An absolute encoder has to read the steering angle of a driverless truck from the big steering gear, which has 100 teeth of module 2. Please design the small gear on the encoder's shaft. The encoder should make five turns for one of the steering gear.

The encoder stands on a plate, and its shaft hangs down 120 mm from the steering axis. From the plate's top face, the shaft reaches 45 mm down. It is 10 mm across, with a flat 1 mm deep from 20 to 45 mm down. The steering gear's teeth lie 39 to 59 mm down. The plate is 15 mm thick, with a 50 mm hole round the shaft.

It transmits no drive torque, only the encoder's friction, and should need no lubrication. Steering swings 96 degrees each way. 300 a year.

Five turns to one means 20 teeth, and (20 + 100) × 2/2 = 120 fits the shaft. With almost no torque to carry, the gear can be acetal. It runs dry against the steel teeth and can't wear them. I turn the blank and hob the teeth.

The teeth are 22 wide, 1 beyond the steering gear on each side. The shaft ends partway down that width and would hold the gear by only 7 mm, so a hub 26 across rises another 16 above the teeth. The shaft then sits in 23 mm of bore.

An M4 set screw goes through the hub 30 above the gear's lower face, where it meets the shaft's flat. It has 8 mm of thread in the plastic. The teeth are thinned by 0.08, as on the steering gear. Together that is 0.16 of play at a radius of 100, or 0.09 degrees of steering.

The part in FreeCAD (millimetres):

```python
"""Encoder gear. Its lower face is z = 0, 60 below the plate's top face, and z points up."""

import FreeCAD as App
import Part
from FreeCAD import Vector
from math import acos, cos, degrees, pi, radians, sin, tan

BACKLASH = 0.08
STEER_MODULE = 2
PINION_TEETH = 20
STEER_W = 20
SET_SCREW_Z = 30
ANGLE_SHAFT_D = 10


def polar(r, angle):
    return Vector(r * cos(radians(angle)), r * sin(radians(angle)), 0)


def gear_outline(module, teeth):
    """20 degree involute teeth, one of them on +x."""
    pitch = module * teeth / 2
    base, tip, root = pitch * cos(radians(20)), pitch + module, pitch - module * 1.25
    involute = lambda r: degrees(tan(acos(base / r)) - acos(base / r))
    half = lambda r: degrees((pi * module / 2 - BACKLASH) / 2 / pitch) + involute(pitch) - involute(max(r, base))
    start = max(root, base)
    radii = (start, 0.6 * start + 0.4 * tip, tip)
    edges = []
    for k in range(teeth):
        a, b = 360 * k / teeth, 360 * (k + 1) / teeth
        if root < base:
            edges.append(Part.LineSegment(polar(root, a - half(root)), polar(base, a - half(base))).toShape())
        edges.append(Part.Arc(*[polar(r, a - half(r)) for r in radii]).toShape())
        edges.append(Part.Arc(*[polar(tip, a + s * half(tip)) for s in (-1, 0, 1)]).toShape())
        edges.append(Part.Arc(*[polar(r, a + half(r)) for r in reversed(radii)]).toShape())
        if root < base:
            edges.append(Part.LineSegment(polar(base, a + half(base)), polar(root, a + half(root))).toShape())
        edges.append(Part.Arc(polar(root, a + half(root)), polar(root, (a + b) / 2), polar(root, b - half(root))).toShape())
    return Part.Face(Part.Wire(edges))


bore = ANGLE_SHAFT_D
screw = 4
height = SET_SCREW_Z + 8

gear = gear_outline(STEER_MODULE, PINION_TEETH).extrude(Vector(0, 0, STEER_W + 2))
hub = Part.makeCylinder(bore / 2 + 8, height)
hub = hub.makeChamfer(0.5, [e for e in hub.Edges if e.CenterOfMass.z > height - 0.01])
part = gear.fuse(hub).removeSplitter()
part = part.cut(Part.makeCylinder(bore / 2, height + 2, Vector(0, 0, -1)))
part = part.cut(Part.makeCylinder(screw / 2, 20, Vector(0, 0, SET_SCREW_Z), Vector(-1, 0, 0)))

result = part
Part.show(result)
```
